- Keeps a forearm hanger from sliding off its axle; it should snap shut by itself and open with a finger.
- Datum: the axle's axis and the hanger's upper face. The hanger is 3 mm steel with a slot open toward +y, through which the axle's neck enters.
- The axle's head rises 1.6 mm above that face. On it stands a boss 10 mm across and 2 mm high.
- Toward +x the hanger bends up 26°; the crease of its upper face is at x = 16.3. Two 3.1 mm holes lie 22.6 mm up the slope, at y = ±4.8.
- Sideways pull up to 59 N. The hanger's slot carries the arm's weight.
- Unhooked for cleaning, often wiped. 800 a year.

A leaf that drops over the boss locks the slot without any loose piece. I cut it from 0.6 mm spring-hard 301, which needs no heat treatment or coating. It is 22 mm wide, with a 10.4 mm hole for the boss.

It is riveted through the two holes on the slope and bent 26°, so that its free end lies flat on the axle's head. To open, the near edge of the hole must rise 2 mm over a free length of about 33 mm. Lifted by a fingertip about 56 mm from the rivets, that takes some 6 N and bends the strip to about 350 MPa across the rivet holes, far below its yield.

For closing, a 13 mm wide flare on the +y side turns up 25°. Its edge stands about 3 mm high, so it meets the 2 mm boss and rides over it. On the far side of the hole a round tab is kicked up 12° to give a fingertip hold. A 59 N sideways pull at the boss, 39 mm from the rivets, bends the leaf in its own plane with 2.3 N·m, about 56 MPa across the rivet holes.

The model, in CadQuery:

```python
"""Latch leaf. The axle's axis is Z; z = 0 is the top of the axle's head, 1.6 mm above the hanger's upper face."""

import math
import cadquery as cq

COLLAR_Z = 18
AXLE_HEAD_T = 1.3
CATCH_D = 10
HOOK_PLAY = 0.4
HANGER_T = 3
HANGER_BENDS = [(16.6, 26, 6), (44.9, 31, 6), (67.5, 33, 6), (127, 32, 6)]  # the radii are the least for C45
RIVET_D = 3
LEAF_RIVETS = (39.5, 4.8)
LEAF_T, LEAF_HALF, LEAF_TAB, LEAF_KICK, LEAF_R = 0.6, 11, 21.5, (-11, 12, 2.5), 3
FLARE_W, FLARE_END, FLARE_BEND = 13, 19.5, (12, 25, 2.5)  # the ramp over the mouth of the slot


def lean(angle, height):
    return height * math.tan(math.radians(angle))


def k_factor(radius, thickness):
    return 0.38 if radius <= thickness else 0.43 if radius <= 3 * thickness else 0.5


def allowance(angle, radius, thickness):
    return math.radians(abs(angle)) * (radius + k_factor(radius, thickness) * thickness)


def facets(bends, thickness, base=0):
    """Where the flat's coordinates lie for each flat stretch; the stretch numbered base stays put."""
    places = [cq.Location()]
    for x, angle, radius in bends:
        half, z = allowance(angle, radius, thickness) / 2, thickness + radius if angle > 0 else -radius
        turn = cq.Location((x - half, 0, z), (0, 1, 0), -angle)
        places.append(places[-1] * turn * cq.Location((-x - half, 0, -z)))
    return [places[base].inverse * place for place in places]


def folded(blank, thickness, bends, base=0):
    places = facets(bends, thickness, base)
    zones = [(x - allowance(a, r, thickness) / 2, x + allowance(a, r, thickness) / 2) for x, a, r in bends]
    limits = [-500, *(x for zone in zones for x in zone), 500]
    solids = []
    for place, x0, x1 in zip(places, limits[::2], limits[1::2]):
        stretch = blank.intersect(cq.Workplane().box(x1 - x0, 1000, 10).translate(((x0 + x1) / 2, 0, 0)))
        solids += [solid.moved(place) for solid in stretch.solids().vals()]
    for place, (x0, x1), (_, angle, radius) in zip(places, zones, bends):
        z, count = thickness + radius if angle > 0 else -radius, 12
        spans = []
        for i in range(count + 1):
            x = x0 + (x1 - x0) * i / count
            line = cq.Edge.makeLine(cq.Vector(x, -500, thickness / 2), cq.Vector(x, 500, thickness / 2))
            ys = [v.Y for v in line.intersect(blank.val()).Vertices()]
            spans.append((min(ys), max(ys)))
        sections = [
            cq.Wire.makePolygon(
                [cq.Vector(x0, y0, 0), cq.Vector(x0, y1, 0), cq.Vector(x0, y1, thickness), cq.Vector(x0, y0, thickness)],
                close=True,
            )
            for y0, y1 in spans
        ]
        axis = cq.Vector(x0, 0, z), cq.Vector(x0, -1 if angle > 0 else 1, z)
        if max(abs(y0 - spans[0][0]) + abs(y1 - spans[0][1]) for y0, y1 in spans) < 1e-4:
            bend = cq.Solid.revolve(sections[0], [], abs(angle), *axis)
        else:
            bend = cq.Solid.makeLoft([w.rotate(*axis, abs(angle) * i / count) for i, w in enumerate(sections)])
        solids.append(bend.moved(place))
    return cq.Workplane(obj=solids[0].fuse(*solids[1:], tol=1e-4).clean())


NECK_END = COLLAR_Z + HANGER_T + HOOK_PLAY - 0.1
HEAD_TOP = NECK_END + AXLE_HEAD_T
HANGER_FACETS = facets(HANGER_BENDS, HANGER_T)
LEAF_RIVET_PLACES = [HANGER_FACETS[1] * cq.Location((LEAF_RIVETS[0], side * LEAF_RIVETS[1], 0)) for side in (1, -1)]
RIVET_HOLE = RIVET_D + 0.1
_x, _angle, _radius = HANGER_BENDS[0]
LEAF_Z = HEAD_TOP - COLLAR_Z
LEAF_ROOT = _x + (allowance(_angle, LEAF_R, LEAF_T) - allowance(_angle, _radius, HANGER_T)) / 2 + lean(_angle / 2, _radius - LEAF_R - LEAF_T) + lean(90 - _angle, LEAF_Z - HANGER_T)
LEAF_BENDS = [LEAF_KICK, (LEAF_ROOT, _angle, LEAF_R)]
_leaf_end = cq.Location((0, 0, LEAF_Z)) * facets(LEAF_BENDS, LEAF_T, base=1)[2]
LEAF_RIVET_X = (_leaf_end.inverse * LEAF_RIVET_PLACES[0] * cq.Location((0, 0, HANGER_T))).toTuple()[0][0]


def leaf_blank():
    x0, x1 = LEAF_HALF - LEAF_TAB, LEAF_RIVET_X + 3.4
    return (
        cq.Workplane()
        .moveTo(x0, -LEAF_HALF)
        .lineTo(x1, -LEAF_HALF)
        .lineTo(x1, LEAF_HALF)
        .lineTo(x0, LEAF_HALF)
        .threePointArc((-LEAF_TAB, 0), (x0, -LEAF_HALF))
        .close()
        .extrude(LEAF_T)
        .edges("|Z and >X")
        .fillet(2)
        .pushPoints([(0, 0)])
        .circle((CATCH_D + HOOK_PLAY) / 2)
        .cutBlind(LEAF_T)
        .pushPoints([(LEAF_RIVET_X, LEAF_RIVETS[1]), (LEAF_RIVET_X, -LEAF_RIVETS[1])])
        .circle(RIVET_HOLE / 2)
        .cutBlind(LEAF_T)
    )


def flare_blank():
    """Its x is the leaf's y."""
    return (
        cq.Workplane()
        .box(FLARE_END - LEAF_HALF, FLARE_W, LEAF_T, centered=(False, True, False))
        .translate((LEAF_HALF, 0, 0))
        .edges("|Z and >X")
        .fillet(3)
    )


leaf = folded(leaf_blank(), LEAF_T, LEAF_BENDS, base=1)
flare = folded(flare_blank(), LEAF_T, [FLARE_BEND]).rotate((0, 0, 0), (0, 0, 1), 90)

result = leaf.union(flare)
```
